At the tip of a robot's lifting arm, a laser scanner looks out through a slot in the steel beam. The beam is an upside-down channel of 3 mm sheet, 146 mm wide inside, with its lower edge 26 mm above the floor. The slot runs from 84 to 130 mm above the floor and reaches 114 mm back from the tip, so below it each side wall is only a free strip. This part closes the tip under the scanner and ties the strips together. The scanner's lowest point is at 86 mm, and a jack stands 8 mm behind the slot's inner end. Castors and kerbs may knock against the tip. Four pieces a year cover our need.

Two walls are wanted, an upright one at the tip and a level one under the scanner, and one fold gives both. The part is laser-cut from 3 mm S235, the same thickness as the beam, so it welds to the side walls without burning through the thinner sheet.

The upright is 56 mm high, from the beam's lower edge to 82 mm. The level leg runs 114 mm back, the full length of the slot, and ends before the jack. Its top lies 2 mm below the slot and 4 mm below the scanner, so it does not cut into the view.

At 146 mm wide it fills the space between the walls. Joined along both legs, the free strips become a stiff box corner that can take a knock. The inside bend radius is 3 mm.

The part in CadQuery (millimetres):

```python
"""Tip plate. z counts from the floor and y from the beam's middle; the beam's tip is at x = 1200, and x falls toward the jack."""

import cadquery as cq

BEAM_T, BEAM_R, BEAM_GAP = 3, 3, 3
OUTER_HALF = 82
OUTER_Z = (20, 175)
INNER_X = (487, 1200)
OUTER_IN = OUTER_HALF - BEAM_T
INNER_HALF = OUTER_IN - BEAM_GAP
INNER_IN = INNER_HALF - BEAM_T
INNER_Z = (OUTER_Z[0] + BEAM_T + BEAM_GAP, OUTER_Z[1] - BEAM_T - BEAM_GAP)
TIP_X = 1086
TIP_Z = (84, 130)

front = INNER_X[1]
top = TIP_Z[0] - 2
bend = BEAM_R + BEAM_T

plate = (
    cq.Workplane("XZ")
    .moveTo(front, INNER_Z[0])
    .lineTo(front, top - bend)
    .tangentArcPoint((front - bend, top), relative=False)
    .lineTo(TIP_X, top)
    .lineTo(TIP_X, top - BEAM_T)
    .lineTo(front - bend, top - BEAM_T)
    .tangentArcPoint((front - BEAM_T, top - bend), relative=False)
    .lineTo(front - BEAM_T, INNER_Z[0])
    .close()
    .extrude(INNER_IN, both=True)
)

result = plate
```
